Where a robot thumb bends at its root, a gap opens on the palm side, and this small shield on the thumb's frame covers it by sliding over a hood that stands still below. With the root hinge as datum, y toward the thumb's back and z toward its tip, the frame offers a flat web 1 mm thick and 15 mm wide between its cheeks and flush with their palm-side edges, starting at y = −11, z = 22.5 and running 5.6 mm back toward the root, tilted 10° so that it nears the palm side, with a 2.5 mm hole 2.7 mm from the start, where a rubber pad begins; the hood's upper edge lies at y = −12.4, z = 13.5 when the thumb stands at 0°, so it sweeps an 18.3 mm radius, and is 11.4 mm wide. The thumb swings from 8.5° folded to 61.5° out, and the gap may show beyond 36.5° out; only light touches occur, and 200 a year are needed.

Nothing but a finger's touch loads this shield, and its inside has to follow a swept shape, so it is printed in tough resin and painted.

It is 14.7 mm wide and lies on the web, not between the cheeks; each side stays 0.15 mm inside the line of the cheek's inner face. The inside is hollowed to an 18.7 mm radius about the hinge and 12.5 mm wide, with rounded edges, so it passes the hood with 0.4 mm to spare at every angle.

The outside rises 4 to 4.7 mm from the web and is rounded across. Toward the root the wall thins to about 0.6 mm at its lip. That is the delicate spot, accepted because a thicker lip would stand out further into the grip.

The shield is bonded to the web. A peg, 2.3 mm across and 0.9 mm long, drops into the hole and places it while the bond sets, without coming through the 1 mm web. The upper end stops 0.3 mm before the pad. The round peg does not keep the shield from turning, and each degree carries the lip 0.3 mm sideways, where the hood leaves 0.55 mm; so a 0.3 mm shim held across the gap to the pad squares it until the bond has set.

At 36.5° out the sides of its lower end reach 0.3 mm below the hood's upper edge, but the middle stops 0.4 mm above it, so a slit shows there from about 35° out, sooner than the brief allows. The loft's first section must move from −19.8 to −22 along the web; the slanting cut then trims the whole end 0.3 mm below the hood's edge. Wider open, the gap shows.

The model, in build123d:

```python
"""Thumb guard."""

import math
from build123d import *

X = Vector(1, 0, 0)
Y = Vector(0, 1, 0)


def uv(point):
    return point.real, point.imag


THUMB_LEAN = 36.5
YOKE_TOP = -2.5
THUMB_INNER = 15
THUMB_WEB = 1
SEAT_START = complex(-11, 22.5)
SEAT_SLOPE = 10
HOOD_ROWS = [(YOKE_TOP, -17.9, 9.8), (-1.2, -17.3, 8.9), (0.5, -16.1, 7.8), (3, -14.9, 7), (8.5, -13.7, 6.3), (13.5, -12.4, 5.7)]  # z, nose, half width
HOOD_WALL, GUARD_R, GUARD_PEG = 1.1, 18.7, -2.7


def link_at(point, degrees=0, x=0):
    return Pos(x, *uv(point)) * Rot(degrees, 0, 0)


SEAT = link_at(SEAT_START, -SEAT_SLOPE)


def point(place, *at):
    return (place * Pos(*at)).position


def way(place, direction):
    return point(place, direction) - place.position


def upward(edges):
    face = Face(Wire(edges))
    return face if face.normal_at().Z > 0 else -face


def outline(corners):
    """A face through corners (u, v), or (u, v, radius) where the corner is rounded."""
    spots, runs = [Vector(c[0], c[1]) for c in corners], []
    for k, corner in enumerate(corners):
        here = spots[k]
        back, on = (spots[k - 1] - here).normalized(), (spots[(k + 1) % len(spots)] - here).normalized()
        if len(corner) == 2:
            runs.append([here])
            continue
        radius, half = corner[2], math.acos(back.dot(on)) / 2
        reach, bulge = radius / math.tan(half), radius / math.sin(half) - radius
        runs.append([here + back * reach, here + (back + on).normalized() * bulge, here + on * reach])
    return joined(runs)


def joined(runs):
    arcs = [Edge.make_three_point_arc(*run) for run in runs if len(run) == 3]
    return upward(arcs + [Edge.make_line(a[-1], b[0]) for a, b in zip(runs, runs[1:] + runs[:1]) if (a[-1] - b[0]).length > 1e-5])


def across(profile, width, x=0, mode=Mode.ADD):
    """Extrudes a side profile (y, z) along the hinge axes."""
    return extrude(Plane.YZ.offset(x - width / 2) * profile, width, X, mode=mode)


def backward(profile, y0, y1, mode=Mode.ADD, place=Location()):
    """Extrudes a front view (x, z) from y0 to y1."""
    return extrude(place * (Plane.XZ.offset(-y0) * profile), y1 - y0, way(place, Y), mode=mode)


def disc(u, v, d):
    return Pos(u, v) * Face(Wire.make_circle(d / 2))


half = THUMB_INNER / 2 - 0.15
with BuildPart() as sweep_of_hood:
    across(disc(0, 0, 2 * GUARD_R), 2 * (half - HOOD_WALL))
    fillet(sweep_of_hood.edges().filter_by(GeomType.CIRCLE), 3.4)
with BuildPart() as guard:
    loft([SEAT * Pos(0, 0, z) * outline([(-half, 0), (-half, -height, height - 0.2), (half, -height, height - 0.2), (half, 0)])
          for z, height in ((-19.8, 4.6), (-15.5, 4.7), (-8, 4.2), (-0.3, 4))])
    split(bisect_by=Plane(Rot(THUMB_LEAN, 0, 0) * Pos(0, 0, HOOD_ROWS[-1][0] - 0.3)))
    add(sweep_of_hood.part, mode=Mode.SUBTRACT)
    backward(disc(0, GUARD_PEG, 2.3), 0, THUMB_WEB - 0.1, place=SEAT)

result = guard.part
```
